The rear sprocket of a tracked pool robot takes torque from the track and passes it to the axle; at the axle's other end the same part drives the second track. Distances are outward from the shoulder where the axle's hexagon begins.

- Axle: hexagon from 0 to 21.2 mm, 19 mm across flats at the shoulder and tapering to 18.6 mm at its end, with a hole for an ST4.2 screw in that end and six 4.2 mm pockets round the hole, 6.6 mm from the middle.
- Track: a soft toothed loop. 22 of its teeth go round this wheel on a pitch radius of 34.25 mm. The band is 3 mm thick, half of it inside that radius, and runs from -9.3 to 27.2 mm. Its inner teeth are 4.5 mm high, about 5.5 mm wide at the root and 4 mm at the tip, and run from -9.3 to 20.7 mm.
- A bearing seat 36 mm across reaches into the wheel from inboard, up to -0.3 mm.
- The track must not wander off outward.
- Pull up to 190 N with the drive stalled.
- Sand and chlorinated water. Make 80,000 a year.

The bearing seat reaches in from inboard, so the wheel is a cup, open on that side: a toothed rim, a 2.5 mm web at the outer end and a hexagon socket in the middle.

The 22 teeth reach a radius of 32.6 mm, just under the band. The gaps are wider than the track's teeth, which leaves room for sand. If one tooth took the whole 190 N at its tip, its root, 30.5 mm long and on average 2.5 mm thick (2.8 mm at the web, 2.2 mm at the open end, for draft), would see 190 x 5/32 = 30 MPa. Acetal stands that, and in practice about ten teeth share the pull.

The web is a full disc behind the gaps. The track's teeth run up against it with 0.5 mm to spare, so the track cannot drift outward.

The socket is 19.2 mm across flats at its mouth and tapers with the axle, 0.1 mm clear on each side. It has a wall of 2.7 mm, close to the 2.4 mm left under the teeth. With even walls, one core from inboard forms teeth and socket in an injection mould. One screw through the web holds the wheel. Six 3.4 mm holes round it open the pockets in the axle's end, so that they drain.

CAD program (build123d, mm):

```python
"""Rear wheel. z runs outward from the robot's middle; the axle's shoulder lies at z = 176.3."""

from math import cos, degrees, pi, radians, sin, sqrt, tan
from build123d import *

WALL = 2.5
DRAFT = 0.6
CLEAR = 4.6
SIDES = (-1, 1)
TOP = Plane.XY


def slope(angle):
    return tan(radians(angle))


def polar(r, angle, centre=(0, 0)):
    return centre[0] + r * cos(radians(angle)), centre[1] + r * sin(radians(angle))


def hexagon(flats):
    return [polar(flats / sqrt(3), a) for a in range(0, 360, 60)]


def inset(corners, by):
    """Corners (u, v, radius) moved inward by one distance, or by one for each edge."""
    n = len(corners)
    by = by if isinstance(by, list) else [by] * n
    at = [Vector(*p[:2]) for p in corners]
    way = 1 if sum(at[k - 1].cross(at[k]).Z for k in range(n)) > 0 else -1
    out = []
    for k, p in enumerate(corners):
        a, b = (at[k] - at[k - 1]).normalized(), (at[(k + 1) % n] - at[k]).normalized()
        turn = a.cross(b).Z
        move = (b * by[k - 1] - a * by[k]) * (way / turn) if abs(turn) > 1e-6 else Vector(-a.Y, a.X) * (way * by[k])
        r = p[2] if len(p) > 2 else 0
        out.append((p[0] + move.X, p[1] + move.Y, r and max(r - (by[k] + by[k - 1]) / 2 * (1 if turn * way > 0 else -1), 0.3)))
    return out


def outline(corners, h=0):
    """A closed wire at height h through corners (u, v, radius)."""
    at, ends = [Vector(p[0], p[1], h) for p in corners], []
    for k, p in enumerate(corners):
        a, b = (at[k - 1] - at[k]).normalized(), (at[(k + 1) % len(at)] - at[k]).normalized()
        r, half = p[2] if len(p) > 2 else 0, radians(a.get_angle(b)) / 2
        ends.append((at[k] + a * (r / tan(half)), at[k] + (a + b).normalized() * (r / sin(half) - r), at[k] + b * (r / tan(half))) if r else (at[k],))
    edges = []
    for k, end in enumerate(ends):
        edges += [Edge.make_three_point_arc(*end)] if len(end) > 1 else []
        edges.append(Edge.make_line(end[-1], ends[(k + 1) % len(ends)][0]))
    return Wire(edges)


def stack(corners, *levels, on=TOP, lean=0):
    """A ruled loft of one outline through levels (height, inset); with lean, it is drawn aslant."""
    return on * Solid.make_loft([Pos(0, lean * h) * outline(inset(corners, by), h) for h, by in levels], ruled=True)


def prism(corners, h0, h1, draft=DRAFT, on=TOP, less=0):
    """The outline at h0, drawn to h1; it narrows by the draft."""
    if not draft:
        return on * Solid.extrude(Face(outline(inset(corners, less), h0)), (0, 0, h1 - h0))
    return stack(corners, (h0, less), (h1, less + abs(h1 - h0) * slope(draft)), on=on)


def turned(profile, at=(0, 0), on=TOP):
    """A profile (r, height, radius) revolved about the plane's normal."""
    return on * (Pos(*at) * Solid.revolve(Plane.XZ * Face(outline(profile)), 360, Axis.Z))


def peg(d, h0, h1, at=(0, 0), draft=DRAFT, on=TOP):
    """A round of diameter d at h0 that narrows toward h1: a boss, or the pin that cores a hole."""
    return turned([(0, h0), (d / 2, h0), (d / 2 - abs(h1 - h0) * slope(draft), h1), (0, h1)], at, on)


def rod(d, h0, h1, at=(0, 0), on=TOP):
    return peg(d, h0, h1, at, 0, on)


def cut(*shapes):
    """Takes the shapes out of the piece being built."""
    add(list(shapes), clean=False, mode=Mode.SUBTRACT)


def join(*shapes):
    """Adds the shapes to the piece being built."""
    add(list(shapes), clean=False)


TRACK_R, LUG, BAND, COG = 73, 3, 3, 4.5  # over the lugs at the front wheel; lug, band and inner tooth heights
TRACK_Z = (167, 203.5)
FRONT_TEETH = 44
REAR_TEETH = 22
FRONT_R = TRACK_R - LUG - BAND / 2  # pitch radii
REAR_R = FRONT_R * REAR_TEETH / FRONT_TEETH
WHEEL_Z = (166, 200)
SEAT_END = 174
REAR_HEX = 19


def sprocket(pitch_r, teeth, top, phase, groove=0):
    """The toothed rim that meshes with the track, flush with its inner edge; a groove can deepen each gap, but this wheel has none."""
    tip, root = pitch_r - BAND / 2 - 0.15, pitch_r - BAND / 2 - COG - 0.7
    flanks = [(root, -1.4), (tip, -1.1), (tip, 1.1), (root, 1.4)]
    flanks += [(root - groove, pi * (root - groove) / teeth + s * 0.6) for s in SIDES] if groove else []
    return prism([polar(r, 360 * (k + phase) / teeth + degrees(w / r)) for k in range(teeth) for r, w in flanks], top, TRACK_Z[0])


inner, outer = WHEEL_Z
web, root = outer - WALL, REAR_R - BAND / 2 - COG - 0.7
with BuildPart() as wheel:
    join(sprocket(REAR_R, REAR_TEETH, web, 0.5), rod(2 * (REAR_R - BAND / 2 - 0.15), web, outer))
    cut(peg(2 * root - 4.8, inner, web))
    join(prism(hexagon(REAR_HEX + 5.6), web, SEAT_END + 2.3))
    cut(prism(hexagon(REAR_HEX + 0.2), SEAT_END + 2.3, web))
    cut(rod(CLEAR, web, outer), *(rod(3.4, web, outer, polar(7, a)) for a in range(0, 360, 60)))

result = wheel.part
```
